This plate presses four arm roots up against a racing craft's deck. Origin at the craft's centre, nose to -y, left +x, in mm.

M3 screws come down through deck and arms at (±15.25, ±15.25) and (±30.0, ±26.4), and must find their threads here, since nobody can hold a nut. At full thrust an arm pries with about 41 N at its inner screw.

A speed controller at up to 16.8 V hangs 3.5 mm below. Motor leads arc down past the plate's outer edge and must not chafe. Two things are tied to the underside with 2.5 mm cable ties: a 5 mm wide pack lead running along x, at (-8, 22), and a 10 mm capacitor lying along y, at (8.5, 26.8). A rubber grommet for an 8 mm hole sits out on the right flank at (-28.2, 0).

Two upright side plates, 1 mm thick with their inner faces at x = ±17.5, rise 0.7 mm past this plate's underside from about y = 27 aft. The camera cage's cheeks stand ahead of y = -28.5, between x = ±12.5 and ±18.5.

1,000 a year, for dry outdoor use.

Live parts hang close underneath, so I want an insulator, and 41 N at a screw is little. Phenolic laminate, 1.5 mm thick, does both at half the weight of aluminium.

The threads are in eight press nuts, pushed into 4.2 mm holes from below, so the screws draw them tighter into the plate. Lobes run out along the arms to carry the outer nuts. An ear on the right flank holds the grommet, and its roots are rounded by 1.3 mm, because laminate cracks from sharp corners. Each tie has a pair of slots, 2 x 3.5 mm, one on either side of what it holds. Four windows lighten the middle.

The plate is routed underside up, so the cutter can chamfer the lower outer edge by 0.3 mm in the same clamping. That is the edge the motor leads pass.

The rear notches let the side plates pass. Each is drawn to a corner at y = 24.5 and rounded by 1.5 mm, so its root lies at y = 26.1 and clears the side plate's inner front corner by about 0.3 mm. A corner at y = 25 would leave less than 0.1 mm, and routing doesn't hold that.

The part in build123d (millimetres):

```python
"""Clamp plate."""

from math import cos, radians, sin
from build123d import *

CLAMP_T = 1.5
BODY_X = 18.5  # half width over the cheeks and side plates
EDGE = 0.3
RELIEF_R = 0.8  # least inside radius
PLAY = 0.1
STACK = 30.5 / 2  # 30.5 mm flight stack pattern; the inner root screws carry it
ARM_ANGLE = 37
ROOT_PITCH = 18.5
LOBE = [(20.6, -6.7, 2), (23.6, -4.2, 2), (23.6, 4.2, 2), (20.6, 6.7, 2)]  # along the arm, from the inner root screw
WAIST_Y = 9.2
X_WINDOW = [(4.9, 0, 1), (13.8, -8.9, 1), (13.8, 8.9, 1)]
CLAMP_NOSE = [(11, -20.5, 4)]
CLAMP_TAIL = [(17, 24.5, 1.5), (17, 30, 1.5)]  # the notch clears the side plate's front corner by 0.3
NUT_HOLE_D = 4.2
GROMMET_X = -28.2
GROMMET_HOLE_D = 8
EAR_R = 6
CAPACITOR_X = 8.5
CAPACITOR_D = 10
TIE_W, TIE_T, PACK_TIE_X, CAPACITOR_TIE_Y = 2.5, 1, -8, 26.8
PACK_LEAD_D = 3.4
PACK_SLEEVE_D = 4.3
PIGTAIL_Y = 22.3
PIGTAIL_DROOP = 12
QUADRANTS = [(-1, 1), (-1, -1), (1, 1), (1, -1)]
ARM_COS, ARM_SIN = cos(radians(ARM_ANGLE)), sin(radians(ARM_ANGLE))


def outline(corners):
    """A face within straight sides and rounded corners."""
    with BuildSketch() as sketch:
        with BuildLine():
            FilletPolyline([c[:2] for c in corners], radius=[c[2] for c in corners], close=True)
        make_face()
    return sketch.sketch


def both_sides(half):
    return half + [(-x, y, r) for x, y, r in reversed(half) if x]


def on_arm(along, across, quadrant=(1, 1)):
    """Place in plan of a point measured from an arm's inner root screw."""
    return (quadrant[0] * (STACK + along * ARM_COS - across * ARM_SIN), quadrant[1] * (STACK + along * ARM_SIN + across * ARM_COS))


def pair(x, y):
    return [(x, y), (-x, y)]


INNER_SCREWS = [on_arm(0, 0, q) for q in QUADRANTS]
OUTER_SCREWS = [on_arm(ROOT_PITCH, 0, q) for q in QUADRANTS]
REAR_LOBE = [(BODY_X, WAIST_Y, 4)] + [(*on_arm(u, v), r) for u, v, r in LOBE]
FRONT_LOBE = [(x, -y, r) for x, y, r in reversed(REAR_LOBE)]
PACK_LEAN = PACK_LEAD_D * sin(radians(PIGTAIL_DROOP))
PACK_TIE = (Location((PACK_TIE_X, PIGTAIL_Y - PACK_LEAN / 2, 0), (0, 0, 90)), PACK_SLEEVE_D + PACK_LEAN, PACK_SLEEVE_D + PACK_LEAD_D * cos(radians(PIGTAIL_DROOP)))
CAPACITOR_TIE = (Location((CAPACITOR_X, CAPACITOR_TIE_Y, 0)), CAPACITOR_D, CAPACITOR_D)

half = CLAMP_NOSE + FRONT_LOBE + REAR_LOBE + CLAMP_TAIL
with BuildPart() as plate:
    with BuildSketch() as plan:
        add(outline(both_sides(half)))
        with Locations((GROMMET_X + EAR_R, 0)):  # ear for the side grommet
            SlotCenterToCenter(2 * EAR_R, 2 * EAR_R - 1)
        fillet(plan.vertices().filter_by(lambda v: abs(v.X + BODY_X) < PLAY and abs(abs(v.Y) - EAR_R + 0.5) < PLAY), 1.3)
    extrude(amount=CLAMP_T)
    chamfer(plate.edges().group_by(Axis.Z)[0], EDGE)  # the leads pass beneath this edge
    with BuildSketch():
        with Locations(INNER_SCREWS + OUTER_SCREWS):
            Circle(NUT_HOLE_D / 2)
        with Locations((GROMMET_X, 0)):
            Circle(GROMMET_HOLE_D / 2)
        with PolarLocations(0, 4):
            add(outline(X_WINDOW))
        for place, width, _ in (PACK_TIE, CAPACITOR_TIE):  # slots for the cable ties
            with Locations(place), Locations(pair((width + TIE_T) / 2, 0)):
                RectangleRounded(TIE_T + 1, TIE_W + 1, RELIEF_R)
    extrude(amount=CLAMP_T, mode=Mode.SUBTRACT)

result = plate.part
```
